- Backs a thin rubber wiper on the end of a carriage, spreads the clamp of its two screws and takes the push of two rubber stoppers, 180 N each.
- Datum: screw axis, y = z = 0.
- Screws: M3 at y ±17, z 3, onto plastic bosses 5.2 mm across.
- Stoppers: heads 7 mm across, on 3.2 mm stems, at y ±11, z 0.
- Grease nipple: 4.6 mm across at y -10, z 6, on one end only; the same piece serves both ends.
- Moving past it: rail walls at y ±21.3 and a 12 mm screw. The rubber's lips wipe both, pressed on by 0.1 mm at the walls and 0.05 mm at the screw, and must be free to flex; the plate must touch neither.
- The carriage's load face lies at z 10, the rail's floor at up to z -12.2.
- Thickness here shortens the stroke twice.
- Volume: 2,400 a year.

The part is flat and 2,400 a year is few for a press tool, so it is laser cut from DC01 sheet, tumbled and blackened. Steel lets it be only 0.8 mm thick, which matters because both ends count against the stroke. The stoppers press it against the rubber and cap behind, so it hardly bends.

It is 41 mm wide, 0.8 mm clear of each rail wall, and its bore is 15 mm around the 12 mm screw. The rubber can overhang at both edges, which gives the lips room to flex and keeps steel off the moving faces.

The screw holes are 3.4 mm and the stopper holes 3.2 mm, a close fit on the stems. For the nipple I cut a 5 mm slot, open at the top. A closed hole would leave a bridge of only 0.5 mm below the plate's upper edge at z 9.

CAD program (build123d, mm):

```python
"""Seal plate."""

from build123d import *

M3_CLEAR = 3.4
EDGE = 0.5
BLOCK_W = 42
BLOCK_BOTTOM = -11
BLOCK_CORNER = 1.5
CAP_HOLES = [(-17, 3), (17, 3)]
CAP_TOP = 9
CAP_BORE = 13
BACKING_T = 0.8
STOPS = [(-11, 0), (11, 0)]
STEM_D = 3.2
BACKING_W, BACKING_BORE = BLOCK_W - 1, CAP_BORE + 2
NIPPLE = (-10, 6)
NIPPLE_D = 4.6


def both_sides(half):
    return half + [(-y, z) for y, z in reversed(half)]


def block_outline(top, width=BLOCK_W):
    side = width / 2
    return both_sides([(side - BLOCK_CORNER, BLOCK_BOTTOM), (side, BLOCK_BOTTOM + BLOCK_CORNER), (side, top - EDGE), (side - EDGE, top)])


def seal_section(width, bore):
    with BuildSketch() as section:
        Polygon(*block_outline(CAP_TOP, width), align=None)
        Circle(bore / 2, mode=Mode.SUBTRACT)
        for places, d in ((CAP_HOLES, M3_CLEAR), (STOPS, STEM_D)):
            with Locations(places):
                Circle(d / 2, mode=Mode.SUBTRACT)
        with Locations((NIPPLE[0], CAP_TOP)):
            SlotCenterToCenter(2 * (CAP_TOP - NIPPLE[1]), NIPPLE_D + 0.4, rotation=90, mode=Mode.SUBTRACT)
    return section.sketch


with BuildPart() as plate:
    with BuildSketch(Plane.YZ):
        add(seal_section(BACKING_W, BACKING_BORE))
    extrude(amount=BACKING_T, dir=(1, 0, 0))

result = plate.part
```
